Design the front half of the housing for a drone's tilting camera. The origin is on the tilt axis, x along it, y rearward, z up, in mm. The rear half, a half barrel of radius 8.5, meets it at y 0. Both sit in a fork whose inner faces are at x 12 and -11.9. At the positive end they grip a motor's 12 mm bell, x 6.2 to 10.2, and clear its 12 mm fixed plate; at the other an 8 mm bearing, 2 thick, with its outer face at x -11.7. The lens points forward at x -2.4: a nose 7.34 across that starts at a shoulder at y -8.5 and ends at y -9.45. In front of it goes a cover glass of 17.2 x 11.2 x 0.4, whose back is at y -9.5. The housing must be light and keep stray light out. Outdoor use; 20,000 a year.

Splitting the housing through the tilt axis lets bearing and motor be laid in sideways and closed in when the halves are bonded. This half is therefore a half barrel with a snout, moulded in PC-ABS with 1 mm walls to stay light.

Ribs inside and an end wall carry the half seats: 12.06 mm for the bell and 8.04 mm for the bearing, with a step behind the bearing. The seats are 0.06 and 0.04 mm larger than these parts and open outward, so they centre them but don't grip: the bell and the bearing's outer ring are glued in as well, or the bell would slip in its seat. Beyond the bell's seat a wider 12.6 mm bore turns clear of the motor's fixed plate. The barrel ends at x ±11.7, inside the fork. Solid from x -11.7 to -8.9, its bearing end would be 2.8 mm thick among 1 mm walls: it would sink and could pull the seat out of round. So x -10.7 to -9.8 is clear round the bearing, out to the barrel's wall; a 1 mm end wall carries the bearing, and a 0.9 mm rib, which the bearing enters by 0.1 mm, is its step.

The snout is 19 x 13 mm at its face, enough for the glass. The lens shoulder rests on the inside of the 1 mm front wall, and its nose passes a 7.4 mm hole. Round the glass a rim stands 0.5 mm high, 0.1 mm proud, so a flat surface touches the rim first. The outer walls and the ribs are drafted for a straight draw along y.

CAD program (build123d, mm):

```python
"""Camera front."""

import math
from functools import cache
from build123d import *

WALL = 1.0
DRAFT = 0.7
GM_D = 12
GM_H = 5.8
CAMERA_R, CAMERA_W, SNOUT, LENS_X = 8.5, 11.7, (9.5, 6.5, -9.5), -2.4  # snout: half width, half height, face
YOKE_IN = 12
ALONG_X = Plane.YZ  # sketch (y, z), height +x
ALONG_Y = Plane((0, 0, 0), (1, 0, 0), (0, -1, 0))  # sketch (x, z), height -y


def tan(degrees):
    return math.tan(math.radians(degrees))


def outline(points, inset=0.0):
    """A polygon through (x, y) or (x, y, corner radius), its sides moved in by inset."""
    at = [Vector(p[0], p[1]) for p in points]
    hand = math.copysign(1, sum(a.cross(b).Z for a, b in zip(at, at[1:] + at[:1])))
    corners = []
    for k, p in enumerate(at):
        u, v = (p - at[k - 1]).normalized(), (at[(k + 1) % len(at)] - p).normalized()
        nu, nv = Vector(-u.Y, u.X) * hand, Vector(-v.Y, v.X) * hand
        mitre, convex = (nu + nv) / (1 + nu.dot(nv)), math.copysign(1, u.cross(v).Z * hand)
        p = p + mitre * inset
        if len(points[k]) < 3 or not points[k][2]:
            corners.append([p])
            continue
        r = max(points[k][2] - convex * inset, 0.1) * convex
        centre = p + mitre * r
        corners.append([centre - nu * r, centre - mitre.normalized() * r, centre - nv * r])
    return joined(corners)


def joined(corners):
    """The wire through corners: each a point, or the three points of an arc."""
    edges = []
    for a, b in zip(corners, corners[1:] + corners[:1]):
        if len(a) == 3:
            edges.append(Edge.make_three_point_arc(*a))
        if (a[-1] - b[0]).length > 1e-6:
            edges.append(Edge.make_line(a[-1], b[0]))
    return Wire(edges)


def stack(plan, levels, at=Plane.XY, draw=outline):
    """A ruled solid through a plan at (height, inset) levels."""
    return Solid.make_loft([draw(plan, inset).moved(at.location * Location((0, 0, z))) for z, inset in levels], ruled=True)


def prism(plan, z0, z1, draft=0.0, inset=0.0, at=Plane.XY, draw=outline):
    """A plan drawn from z0 to z1, narrowing that way by its draft."""
    if draft:
        return stack(plan, [(z0, inset), (z1, inset + abs(z1 - z0) * tan(draft))], at, draw)
    return Solid.extrude(Face(draw(plan, inset).moved(at.location * Location((0, 0, z0)))), at.z_dir * (z1 - z0))


def box(x0, x1, y0, y1, r=0.0):
    return [(x0, y0, r), (x1, y0, r), (x1, y1, r), (x0, y1, r)]


def post(d, z0, z1, xy=(0, 0), draft=0.0, at=Plane.XY):
    """A round pin of diameter d at z0, narrowing toward z1 by its draft."""
    base, h = Plane(at.from_local_coords((*xy, z0)), at.x_dir, at.z_dir * math.copysign(1, z1 - z0)), abs(z1 - z0)
    return Solid.make_cone(d / 2, d / 2 - h * tan(draft), h, base) if draft else Solid.make_cylinder(d / 2, h, base)


def turned(profile):
    """A (radius, z) profile turned about z."""
    return Solid.revolve(Face(outline(profile).moved(ALONG_Y.location)), 360, Axis.Z)


def one(shape):
    """The single solid that a boolean left."""
    (solid,) = shape.solids()
    return solid


IDLER_OD = 8
IDLER_W = 2


def camera_side(way, inset):
    """The half barrel that lies toward that way in y, with its ends drafted."""
    barrel = turned([(0, inset - CAMERA_W - 0.2), (CAMERA_R - inset, inset - CAMERA_W - 0.2, 1.6 - inset), (CAMERA_R - inset, CAMERA_W + 0.2 - inset, 1.6 - inset), (0, CAMERA_W + 0.2 - inset)])
    return barrel.rotate(Axis.X, -90 * way + 90).rotate(Axis.Y, 90) & prism(box(-CAMERA_W, CAMERA_W, -12, 12), 0, -way * 9, DRAFT, inset, ALONG_Y)


def snout(inset):
    w, h, face = SNOUT
    return prism(box(-w, w, -h, h, 3), -face - inset, 0.5 - inset / 2, -1.5, inset, ALONG_Y)


def camera_half(way):
    """A half of the housing, with half seats for the pitch motor's bell and the idler bearing."""
    outer, room, bell = camera_side(way, 0), camera_side(way, WALL), YOKE_IN - GM_H
    if way < 0:
        outer, room = one(outer + snout(0)), one(room + snout(WALL))
    ribs = [prism(box(a, b, -10, 10), 0, -way * 10, -0.5, at=ALONG_Y) for a, b in ((bell - 1.3, bell - 0.1), (bell + 1.3, bell + 2.5), (IDLER_W - CAMERA_W - 0.1, 2.8 - CAMERA_W))]  # the last is the bearing's step, clear of the end wall
    with BuildPart() as half:
        add(outer)
        add(room.cut(*ribs), mode=Mode.SUBTRACT)
        bores = ((GM_D + 0.06, bell, bell + 3), (GM_D + 0.6, bell + 3, CAMERA_W + 1), (4, bell - 2, bell), (IDLER_OD + 0.04, -CAMERA_W - 1, IDLER_W - CAMERA_W), (IDLER_OD - 1.2, IDLER_W - CAMERA_W, 3.2 - CAMERA_W))
        add([post(d, a, b, at=ALONG_X) for d, a, b in bores], mode=Mode.SUBTRACT)
    return half.part


@cache
def make_camera_front():
    w, h, face = SNOUT
    with BuildPart() as front:
        add(camera_half(-1))
        add(prism(box(-w, w, -h, h, 3), -face, 0.5 - face, 2, at=ALONG_Y) - prism(box(-w, w, -h, h, 3), -face, 0.6 - face, -2, 0.85, ALONG_Y))  # the rim round the glass
        add(post(7.4, -face + 0.2, -face - 1.2, (LENS_X, 0), at=ALONG_Y), mode=Mode.SUBTRACT)
    return front.part


result = make_camera_front()
```
